Six posts hold a quadcopter's two body plates apart at the nose, behind the rear arms and at the tail.

- Distance between the plates: 32 mm.
- Each plate is 3 mm thick and is held by an M3 x 8 screw from outside.
- Moulded brackets slide over four of the posts. There is room for sleeves 11 mm across, and these need walls of at least 2 mm and, for play and draft, a bore about 0.7 mm wider than the post, so the post can't exceed 6.3 mm.
- One post may have to bear the whole 120 N of a strapped load that shifts in a hard manoeuvre.
- Low mass; outdoor use.
- 60,000 a year.

I take 6 mm round bar in aluminium 6061-T6. Round M3 threads it leaves a wall of 1.5 mm and still lets the brackets have thick sleeves. Even at the drilled ends there is 21 mm2 of metal, so 120 N makes under 6 MPa. A thicker post would only add mass.

The bar is bought to diameter, so the lathe just faces it to 32 mm, drills and taps. Each M3 x 8 screw reaches 5 mm into the post past its plate. The thread is 8 mm deep in an 11 mm hole, so the screw never bottoms, and 10 mm of solid bar stays between the holes.

A 0.3 mm chamfer at the edges helps the brackets slide on. The surface is anodised against weather. There are no flats, since the round surface is what the sleeves run on.

The part in build123d (millimetres):

```python
"""Standoff."""

from build123d import *

BAY = 32
STANDOFF_D = 6
STANDOFF_EDGE = 0.3
STANDOFF_DRILL = 11
UP = (Align.CENTER, Align.CENTER, Align.MIN)


def rod(d, start, way, length):
    return Solid.make_cylinder(d / 2, length, Plane(start, z_dir=way))


with BuildPart() as post:
    Cylinder(STANDOFF_D / 2, BAY, align=UP)
    chamfer(post.edges().filter_by(GeomType.CIRCLE), STANDOFF_EDGE)
    add([rod(3, (0, 0, z), (0, 0, way), STANDOFF_DRILL) for z, way in ((0, 1), (BAY, -1))], mode=Mode.SUBTRACT)

result = post.part
```
